- Keeps a ball bearing from creeping along its axle toward the side plate of a pulley fork.
- Axle: 30 mm, standing still.
- Bearing 6206: its outer side face lies 20 mm from the pulley's middle. The inner ring is about 40 mm across at that face; the outer ring and seal turn with the pulley.
- Side plate: its inner face lies 55 mm from the same middle. The axle tilts up to 1 degree against it for belt tracking.
- Side force: about 15 N, from the tilted belt.
- Surroundings: abrasive dust, warm running.
- 48 a year.

The spacer may touch only the inner ring, so its outside is 39 mm, just under that ring's 40. The 30.5 mm bore slides over the axle with 0.5 mm of play. That leaves a wall of 4.25 mm, far more than 15 N needs, but it gives the ring a broad face to lean on.

The gap is 55 - 20 = 35 mm. I make the part 34.5 long: the remaining 0.5 mm keeps it from jamming against the side plate when the axle tilts, and the bearing still can't creep further than that.

C45 precision tube comes close to these diameters, so the lathe only takes a light cut inside and out and faces it to length. Square ends matter, because a skewed end would press on one side of the ring. It is blackened against rust.

The part in CadQuery (millimetres):

```python
"""Tension spacer. Its end against the bearing lies on z = 0, 20 mm from the pulley's middle."""

import cadquery as cq

PULLEY_W = 104
PULLEY_WEB = 40
IDLER = (30, 62, 16)  # ball bearing 6206

FORK_IN = PULLEY_W / 2 + 3
bore = IDLER[0] + 0.5
d = 39
length = FORK_IN - PULLEY_WEB / 2 - 0.5

result = cq.Workplane("XY").circle(d / 2).circle(bore / 2).extrude(length)
```
